- Job: softens the blow when a robot's turning column reaches the end of its swing, either way.
- Datum: the column's axis, and the flat top of the base on which the part lies.
- It surrounds an iron lug 20 mm high with corners at (−140, ±7) and (−178, ±13) mm, rounded 3 mm. The lug's sides lean in 0.5 mm towards the top, which has an M8 thread at (−160, 0).
- A steel dog, 16 mm wide with parallel sides, sweeps past at radii of 146 to 162 mm, from 3 mm above the base top upward.
- The dog works to 170° either side of the point opposite the lug. First touch must come between 170° and 172°.
- Load: 2,200 N m peak, or 14.3 kN at 154 mm radius. The lug can bear this.
- A drum of 124 mm radius turns beside it.
- Shop dust, oil, hose water.
- 300 a year.

The dog touches over about 16 × 17 mm, so 14.3 kN would mean 53 MPa, far beyond any rubber. The pad therefore only cushions the first contact; squeezed flat, it passes the load to the lug.

NBR stands the oil. The pad is water-jet cut from 20 mm sheet, a flat shape with straight walls that needs no mould.

The rubber is 7 mm thick all round. At 154 mm radius, half the dog (8), half the lug (9.2) and the rubber (7) add up to 24.2 mm, or 9°, so contact comes at 171°. The sides follow the lug's splay, which lets the dog land flat. Rounding the outer corners to 10 mm keeps the thickness even.

The inner end lies at 133 mm, 9 mm clear of the drum. The hole follows the lug's foot exactly. At 20 mm high the pad is level with the lug, so a 24 mm washer on the M8 thread would overlap it by about 2 mm each side and hold it down. But there the washer would also jut 2 mm past the lug into the dog's path: under the full load the dog would strike its rim, and push the screw sideways, before the rubber was flat. So the base's designer is asked to put a 2 mm steel strip along the lug in the washer's place, 14 mm wide and 48 mm long, with an 8.4 mm hole 25 mm from the inner end. It overlaps the rubber by 5 mm at each end. At 146 mm radius, the narrowest place where the dog lands, the lug's top is 14.9 mm wide, so the strip stays 0.4 mm inside each side. It is held in line with the lug while its screw is tightened. The base still has the washer, and the pad must not be fitted until the strip has taken its place.

The model, in build123d:

```python
"""Stop pad."""

import math
from build123d import *

GROUND = Location()
Z = Vector(0, 0, 1)
STOP_LUG, STOP_H, STOP_PAD = [(-140, 7, 3), (-178, 13, 3), (-178, -13, 3), (-140, -7, 3)], 20, 7  # the column's stop: a cast lug in a rubber pad, which the dog meets at 171 degrees


def bends(corners):
    """For each corner (u, v, radius): its point, the ways in and out, and the angle that the outline turns there."""
    points = [Vector(c[0], c[1]) for c in corners]
    for before, here, after in zip(points[-1:] + points, points, points[1:] + points[:1]):
        a, b = (here - before).normalized(), (after - here).normalized()
        yield here, a, b, math.atan2(a.cross(b).Z, a.dot(b))


def outline(corners, place=GROUND):
    """A flat face through corners (u, v, radius), rounded."""
    spans = []
    for (here, a, b, turn), (_, _, r) in zip(bends(corners), corners):
        reach = r * math.tan(abs(turn) / 2)
        spans.append((here - a * reach, here + (b - a).normalized() * (r / math.cos(turn / 2) - r) if r else None, here + b * reach))
    edges = []
    for (start, middle, end), following in zip(spans, spans[1:] + spans[:1]):
        edges += [Edge.make_three_point_arc(start, middle, end)] if middle is not None else []
        edges.append(Edge.make_line(end, following[0]))
    return place * Face(Wire(edges))


def inset(corners, by):
    """The corners of the outline that runs parallel inside."""
    sense = math.copysign(1, sum(turn for *_, turn in bends(corners)))
    moved = []
    for (here, a, b, turn), (_, _, r) in zip(bends(corners), corners):
        p = here + Z.cross(a + b).normalized() * (sense * by / math.cos(turn / 2))
        moved.append((p.X, p.Y, r and max(r - by * sense * math.copysign(1, turn), 2)))
    return moved


with BuildPart() as pad:
    extrude(outline(inset(STOP_LUG, -STOP_PAD)), STOP_H, Z)
    extrude(outline(STOP_LUG), STOP_H, Z, mode=Mode.SUBTRACT)

result = pad.part
```
